- The lifting surface of a flapping robot's right wing: at least 5,000 mm², under 0.15 g.
- Datum: where the vertical stroke shaft and the horizontal spar cross.
- Spar: 1.0 mm round, free from 7.5 mm out to a stop at 128.95 mm. The film turns on it, up to 60° to each side of plumb.
- Shaft: 0.98 mm round, ending in a point 45.7 mm down. It holds the film's root.
- The drive fills the corner to 7.5 mm out and 11 mm down.
- A frame eye of 2.3 mm radius surrounds the shaft from 23.7 to 25.7 mm down and widens toward the body.
- Below the eye hangs a board 1.2 mm thick, its edge 1.55 mm from the shaft's axis.
- The wing swings about the shaft, up to 116.5° to each side of straight out. The film may lean toward the body at up to 93° of that.
- The wing reverses at each half beat and must belly equally well to either side.
- Lift 0.07 N. Thin stiffening rods are glued on later.
- 5 a year, used indoors.

To stay light, the wing is PET film of 12.5 µm: about 0.1 g with its folded edges. A laser cuts the outline without tooling, and the edges are folded round wires and glued to make sleeves.

The sleeves have a 1.6 mm eye, loose on both rods. One runs along the spar from 8 to 128.9 mm. Two hold the root on the shaft, above and below the frame's eye. The chord of 43.3 mm ends the lower one about 1.3 mm above the shaft's point.

The root edge is cut 15° askew. Drawn parallel to the shaft, it leaves slack, which bellies to whichever side the air pushes.

A cut-out 8 mm wide and 15 mm deep clears the drive. A notch 8 mm long and 6.5 mm deep clears the frame, and its inner corners have a 1.5 mm radius against tearing. The tip edge leans in by 8 mm.

The cut-out's own inner corner, 8 mm out and 15 mm down, has a 1.5 mm radius too, because the film can tear from a sharp one. The rounding begins 13.5 mm down the film, so it still clears the drive, which ends at 11 mm.

The model, in build123d:

```python
"""Right wing film."""

from math import acos, cos, degrees, radians, sin, tan
from build123d import *

SPAN, SHAFT_X = 297, 38.1 / 2
BEAD_L = 0.5
SPAR_TO = SPAN / 2 - SHAFT_X
WING_L, CHORD = SPAR_TO - BEAD_L - 0.05, 43.3      # the sleeve runs free behind the tip bead
FILM_T = 0.0125
CAMBER = 15                             # lean of the root edge in the flat
CUTOUT_U, CUTOUT_V = 8, 15
CUTOUT_R = 1.5                          # against tearing
TIP_LEAN = 8
DECK_NOTCH = (21, 29, 6.5)              # from, to along the root, and its depth
DECK_NOTCH_R = 1.5                      # against tearing
SLEEVE_R, SLEEVE_TAPER, SLEEVE_KNEE_R, SLEEVE_LAP, LAP_GLUE = 0.8, 35, 0.5, 1.2, 0.02
FOLD_ANGLE, FOLD_R = 66, 7              # the belly is the flat film's slack, and falls to either side
ROOT_ANGLE = 90 + CAMBER - FOLD_ANGLE
REST_PITCH = degrees(acos(cos(radians(ROOT_ANGLE)) / sin(radians(FOLD_ANGLE))))
ROOT_SWING = degrees(acos(cos(radians(FOLD_ANGLE)) / sin(radians(ROOT_ANGLE))))


def polar(r, angle):
    return r * cos(radians(angle)), r * sin(radians(angle))


OUTER_N = Vector(0, *polar(1, REST_PITCH))
ROOT_N = Vector(*polar(1, 90 + ROOT_SWING))
OUTER = Plane(OUTER_N * -SLEEVE_R, x_dir=(1, 0, 0), z_dir=-OUTER_N)
MIDDLE_N = (OUTER_N + ROOT_N).normalized()
FOLD_TURN = OUTER_N.get_angle(ROOT_N)
FOLD_WAY = ROOT_N.cross(OUTER_N).normalized()
FOLD_CENTRE = MIDDLE_N * -((SLEEVE_R + FILM_T + FOLD_R) / cos(radians(FOLD_TURN / 2)))
FOLD_WIDTH = radians(FOLD_TURN) * (FOLD_R + FILM_T / 2)
FOLD_SETBACK = (SLEEVE_R + FILM_T + FOLD_R) * tan(radians(FOLD_TURN / 2))
FLAT_ALONG, FLAT_ACROSS = Vector(*polar(1, FOLD_ANGLE)), Vector(*polar(1, 90 + FOLD_ANGLE))
ROOT_FLAT = FLAT_ACROSS * (FOLD_WIDTH - 2 * FOLD_SETBACK)
SLEEVE_SLOPE = (SLEEVE_R * (1 + cos(radians(SLEEVE_TAPER))) - LAP_GLUE - (SLEEVE_KNEE_R + FILM_T) * (1 - cos(radians(SLEEVE_TAPER)))) / sin(radians(SLEEVE_TAPER))
SLEEVE_W = (SLEEVE_R + SLEEVE_KNEE_R + FILM_T) * sin(radians(SLEEVE_TAPER)) + SLEEVE_SLOPE * cos(radians(SLEEVE_TAPER)) + SLEEVE_LAP


def from_root(out, down):
    """The flat's (u, v) of a point so far out from the root sleeve and down the shaft."""
    return ROOT_FLAT + Vector(*polar(out, CAMBER)) + Vector(*polar(down, 90 + CAMBER))


def on_film(flat):
    """Where a point of the flat lies on the mounted film."""
    along, across = flat.dot(FLAT_ALONG), flat.dot(FLAT_ACROSS) + FOLD_SETBACK
    curved = min(max(across, 0), FOLD_WIDTH)
    normal = OUTER_N.rotate(Axis((0, 0, 0), FOLD_WAY), -FOLD_TURN * curved / FOLD_WIDTH)
    return FOLD_CENTRE + FOLD_WAY * along + normal * (FOLD_R + FILM_T) + normal.cross(FOLD_WAY) * (across - curved)


def root_tabs():
    """The two stretches of the root that carry a sleeve, as depths down the shaft."""
    top, bottom = [(v - from_root(out, 0).Y) / cos(radians(CAMBER)) for v, out in ((CUTOUT_V, 0), (CHORD, SLEEVE_W))]
    return (top, DECK_NOTCH[0]), (DECK_NOTCH[1], bottom)


def film_panels():
    """The flat without its sleeves, as outer panel, belly and root panel."""
    (top, notch_top), (notch_bottom, bottom) = root_tabs()
    at_depth = lambda v, across: Vector((across - FOLD_SETBACK - v * FLAT_ACROSS.Y) / FLAT_ACROSS.X, v)
    cutout = Vector(CUTOUT_U, (-FOLD_SETBACK - CUTOUT_U * FLAT_ACROSS.X) / FLAT_ACROSS.Y)
    outer = [cutout, Vector(CUTOUT_U, 0), Vector(WING_L, 0), Vector(WING_L, SLEEVE_W), Vector(WING_L - TIP_LEAN, CHORD), at_depth(CHORD, 0)]
    root = [at_depth(CHORD, FOLD_WIDTH), from_root(SLEEVE_W, bottom), from_root(0, bottom),
            from_root(0, notch_bottom), from_root(DECK_NOTCH[2], notch_bottom), from_root(DECK_NOTCH[2], notch_top), from_root(0, notch_top),
            from_root(0, top), at_depth(CUTOUT_V, FOLD_WIDTH)]
    return outer, [outer[-1], root[0], root[-1], Vector(CUTOUT_U, CUTOUT_V), cutout], root


def sleeve_section():
    """The film turns round a rod at the origin and is glued down on its own back."""
    with BuildSketch() as section:
        with BuildLine():
            eye = JernArc((0, SLEEVE_R), (-1, 0), SLEEVE_R, 180 + SLEEVE_TAPER)
            slope = PolarLine(eye @ 1, SLEEVE_SLOPE, SLEEVE_TAPER)
            knee = JernArc(slope @ 1, slope % 1, SLEEVE_KNEE_R + FILM_T, -SLEEVE_TAPER)
            PolarLine(knee @ 1, SLEEVE_LAP, 0)
            offset(amount=FILM_T, side=Side.RIGHT)
        make_face()
    return section.sketch


outer, belly, root = ([on_film(p) for p in panel] for panel in film_panels())
with BuildPart() as film:
    extrude(Face(Wire.make_polygon(outer)), FILM_T, dir=-OUTER_N)
    panel = Face(Wire.make_polygon(root))
    notch = [panel.vertices().sort_by_distance(corner)[0] for corner in root[4:6]]
    extrude(panel.fillet_2d(DECK_NOTCH_R, notch), FILM_T, dir=-ROOT_N)
    # the belly: a stretch of cylinder, trimmed to the trailing edge and the cut-out
    with BuildPart():
        with BuildSketch(Plane(FOLD_CENTRE, x_dir=MIDDLE_N, z_dir=FOLD_WAY)):
            with BuildLine():
                CenterArc((0, 0), FOLD_R, -FOLD_TURN / 2, FOLD_TURN)
                offset(amount=FILM_T, side=Side.RIGHT)
            make_face()
        extrude(amount=2 * CHORD)
        view = Plane(FOLD_CENTRE, x_dir=FOLD_WAY, z_dir=MIDDLE_N)
        a, b, c, corner, e = (Vector(*tuple(view.to_local_coords(p))[:2]) for p in belly)
        out = (b - a).Y / abs((b - a).Y) * Vector(0, 1)
        with BuildSketch(view) as trim:
            Polygon(a - out, a, b, b + out, c + out, c, corner, e, e - out, align=None)
            fillet(trim.vertices().sort_by_distance(corner)[:1], CUTOUT_R)
        extrude(amount=2 * FOLD_R, both=True, mode=Mode.INTERSECT)
    # sleeves for the spar and the shaft
    with BuildSketch(Plane((CUTOUT_U, 0, 0), x_dir=-OUTER.y_dir, z_dir=(-1, 0, 0))):
        add(sleeve_section())
    extrude(amount=CUTOUT_U - WING_L)
    for top, bottom in root_tabs():
        with BuildSketch(Plane((0, 0, -top), x_dir=polar(1, ROOT_SWING), z_dir=(0, 0, -1))):
            add(sleeve_section())
        extrude(amount=bottom - top)

result = film.part
```
